Between the factory and the customer's tool, dust must stay out of our vacuum pump's inlet. We want a cover for storage and transport, 400 a year, that one person takes off with hand tools.

It lies on the inlet flange, which is 300 mm across and 16 mm thick, with an opening of 202 mm. The flange has eight 15 mm through holes on a 270 mm circle, the first at 22.5°, and they can be used from both sides. A rubber seal sits in a groove from 225 to 241 mm across and should be covered too.

The flange's top is 330 mm above the floor. With the cover and whatever holds it, the pump may be 380 mm high. The cover is removed before the pump is evacuated, so it bears no vacuum. It must not shed rust or paint into the opening.

A cover that only keeps dust out can be a flat disc. I laser-cut it from 2 mm sheet of 5052-H32, which doesn't rust and needs no paint. It weighs 707 cm² × 0.2 × 2.7 = 380 g.

At 300 mm it matches the flange, so it covers the opening and the seal, and no edge sticks out to be caught.

Four 14 mm holes lie on the 270 mm circle, over every second hole of the flange. M12 bolts pass with 1 mm to spare all round. Two bolts, in opposite holes, hold the cover, and their nuts go under the flange where a spanner reaches them. The heads with their washers take far less than the 48 mm of height that is left.

The disc isn't meant for vacuum: 1 bar would press on all that the seal encloses, at least 225 mm across, with 0.1 × π × 112.5² = 4.0 kN.

The part in FreeCAD (millimetres):

```python
"""Inlet cover. Keeps dust out in store; it comes off for use and bears no vacuum.

Z = 0 is its underside, at the flange's top, 330 above the floor.
"""

import FreeCAD as App
import Part
from FreeCAD import Vector

CLEAR = {3: 3.4, 4: 4.5, 5: 5.5, 6: 6.6, 8: 9, 12: 14}
FLANGE_R = 150
FLANGE_HOLES = (135, 8, 22.5)
COVER_T, COVER_HOLES = 2, (FLANGE_HOLES[0], 4, FLANGE_HOLES[2])

radius, count, start = COVER_HOLES
hole = Part.makeCylinder(CLEAR[12] / 2, COVER_T + 2, Vector(radius, 0, -1))
holes = [hole.rotated(Vector(0, 0, 0), Vector(0, 0, 1), start + i * 360 / count) for i in range(count)]

cover = Part.makeCylinder(FLANGE_R, COVER_T).cut(holes)

result = cover
Part.show(result)
```
